A serving robot wears a black bow tie on its white chest, to be recognised from across the room. It is pure trim and carries nothing, but children will pick at it, and staff wipe over it every day.

Datum: x from the robot's middle, z from the floor, y rearward from the drive axle, in mm.

- Centre: x 0, z 967.
- Chest: a white ABS wall, 3 thick. Its face lies at y -219 in the middle and about 5 further back at x ±61. It also leans back slightly toward the top.
- Two holes, 3.4 in diameter, go through the wall along y at x ±35, z 967. Nothing may stand out inside the wall, because cables pass there.
- Room: z 930 to 1005, x ±75, and 8 in front of the chest.
- 2,000 a year.

It has to hug a curved chest and leave fingers no gap to get under. I mould it in black ABS: the same plastic as the chest, so both swell alike in the warmth and the glue line isn't sheared.

The outline is 122 × 43 mm, with an oval knot of 17 × 26. The back follows the chest with a gap of 0.1 mm for adhesive. The front is the same curve again, so the wings are an even 2.5 mm over the chest and cool without sink marks. The knot stands 1 mm prouder, which is enough to read as a separate piece.

Two pegs at x ±35 drop into the chest's holes. They set position and angle while the adhesive cures. They end 0.5 mm short of the wall's inner face, clear of the cables. They point along the direction in which the mould opens, so it needs no slides.

Each peg is a cross of two ribs, 2.7 mm wide and 1 mm thick at the root. A wing of 2.4 mm hides no more than about 1.4 mm behind it, and the largest circle that fits in the cross, where the ribs meet, is 1.4 mm. A solid pin for the same hole would be 2.9 mm thick there, twice as much, and would leave two sink marks on the front.

CAD program (CadQuery, mm):

```python
"""Bow tie."""

import math
import cadquery as cq

WALL = 3  # of the chest
GLUE = 0.1
FRONT_ROWS = [  # z, half width, front, widest at y, fullness
    (283, 205, -234, -30, 2.75), (325, 205, -234, -30, 2.7), (352, 203, -234, -32, 2.6), (381, 187, -234, -70, 2.45),
    (414, 163, -234, -110, 2.45), (454, 138, -234, -144, 2.5), (498, 116, -234, -168, 2.6), (550, 98, -234, -178, 2.7),
    (610, 88, -234, -185, 2.8), (700, 82, -233, -188, 2.9), (800, 80, -230, -186, 3), (900, 83, -224, -180, 3.1),
    (965, 90, -219, -172, 3.2), (1035, 101, -210, -162, 3.3)]
BOW_Z, BOW_W, BOW_H, BOW_T = 967, 122, 44, 2.5
KNOT_W, KNOT_H, KNOT_T = 17, 26, 3.5
BOW_PEGS, BOW_PEG_RIB = (-35, 35), (2.6, 0.9)  # each peg is a cross of two ribs: width and thickness at the tip


def tan(degrees):
    return math.tan(math.radians(degrees))


def between(rows, z):
    """The row at height z, on smooth curves through the rows that never overshoot them."""
    rates = [[(v - u) / (b[0] - a[0]) for u, v in zip(a, b)] for a, b in zip(rows, rows[1:])]
    slopes = [rates[0], *([2 * p * q / (p + q) if p * q > 0 else 0 for p, q in zip(a, b)] for a, b in zip(rates, rates[1:])), rates[-1]]
    k = min(max(sum(r[0] <= z for r in rows) - 1, 0), len(rows) - 2)
    h = rows[k + 1][0] - rows[k][0]
    t = (z - rows[k][0]) / h
    return [(1 + 2 * t) * (1 - t) ** 2 * a + t * (1 - t) ** 2 * h * p + t * t * (3 - 2 * t) * b + t * t * (t - 1) * h * q
            for a, b, p, q in zip(rows[k], rows[k + 1], slopes[k], slopes[k + 1])]


def peg_rib(start, wide, high, length, draft=1):
    """A rib that runs forward from its tip into the wing, and grows on all sides by its draft."""
    grown = 2 * length * tan(draft)
    return (
        cq.Workplane("XZ", origin=start)
        .rect(wide, high)
        .workplane(offset=length)
        .rect(wide + grown, high + grown)
        .loft(ruled=True)
    )


def bow_section(z, half, y, depth, fullness):
    """Half of a superellipse: from (half, y) round through (0, y + depth), closed by a line."""
    turns = [k * math.pi / 240 for k in range(241)]
    fine = [cq.Vector(half * math.copysign(abs(math.cos(t)) ** (2 / fullness), math.cos(t)), y + depth * abs(math.sin(t)) ** (2 / fullness) * (0 < k < 240), z) for k, t in enumerate(turns)]
    run = [0]
    for a, b in zip(fine, fine[1:]):
        run.append(run[-1] + math.hypot((b.x - a.x) / half, (b.y - a.y) / depth))
    points = [fine[0]]
    for k in range(1, 14):
        i = sum(s <= run[-1] * k / 14 for s in run) - 1
        points.append(fine[i] + (fine[i + 1] - fine[i]) * ((run[-1] * k / 14 - run[i]) / (run[i + 1] - run[i])))
    ways = [cq.Vector(0, s * depth * run[-1] / 14, 0) for s in (1, -1)]
    return cq.Wire.assembleEdges([
        cq.Edge.makeSpline([*points, fine[-1]], tangents=ways, parameters=list(range(15)), scale=False),
        cq.Edge.makeLine(fine[-1], fine[0]),
    ])


def front_row(z):
    _, half, front, widest, fullness = between(FRONT_ROWS, z)
    return half, widest, front, fullness


def column_section(row, z, inset):
    """Half width, widest place, depth and fullness of one side of the column, so far inside its outer face."""
    (half, y, end, fullness), above, below = row(z), row(z + 2), row(z - 2)
    across, along = (inset * math.hypot(1, (above[i] - below[i]) / 4) for i in (0, 2))
    past = math.copysign(1, end - y)
    return half - across, y - past * (inset > 0), end - y - past * (along - (inset > 0)), fullness


def column_body(row, low, top, inset, count):
    """A smooth solid through the rows of one side of the column, or with an inset the room in it."""
    return cq.Solid.makeLoft([bow_section(z, *column_section(row, z, inset)) for z in (low + (top - low) * k / count for k in range(count + 1))])


def front_inside(x, z):
    """The y of the front shell's inner face."""
    half, y, front, fullness = front_row(z)
    return y + (front + WALL - y) * (1 - (abs(x) / (half - WALL)) ** fullness) ** (1 / fullness)


def chest(lift):
    """The front shell round the bow tie, raised by so much."""
    return cq.Workplane(obj=column_body(front_row, BOW_Z - BOW_H, BOW_Z + BOW_H, -lift, 6))


x, z, origin = BOW_W / 2, BOW_H / 2, (0, -195, BOW_Z)
knot = (
    cq.Workplane("XZ", origin=origin)
    .ellipse(KNOT_W / 2, KNOT_H / 2)
    .extrude(40)
    .intersect(chest(KNOT_T))
)
wings = (
    cq.Sketch()
    .polygon([(0, -2), (x, -z), (x, z), (0, 2), (-x, z), (-x, -z), (0, -2)])
    .vertices("<X or >X")
    .fillet(1.5)
)
bow = (
    cq.Workplane("XZ", origin=origin)
    .placeSketch(wings)
    .extrude(40)
    .intersect(chest(BOW_T))
    .union(knot)
    .cut(chest(GLUE))
)
for x in BOW_PEGS:
    for w, h in (BOW_PEG_RIB, BOW_PEG_RIB[::-1]):
        bow = bow.union(peg_rib((x, front_inside(x, BOW_Z) - 0.5, BOW_Z), w, h, 3.7))  # thin, so that the front doesn't sink

result = bow
```
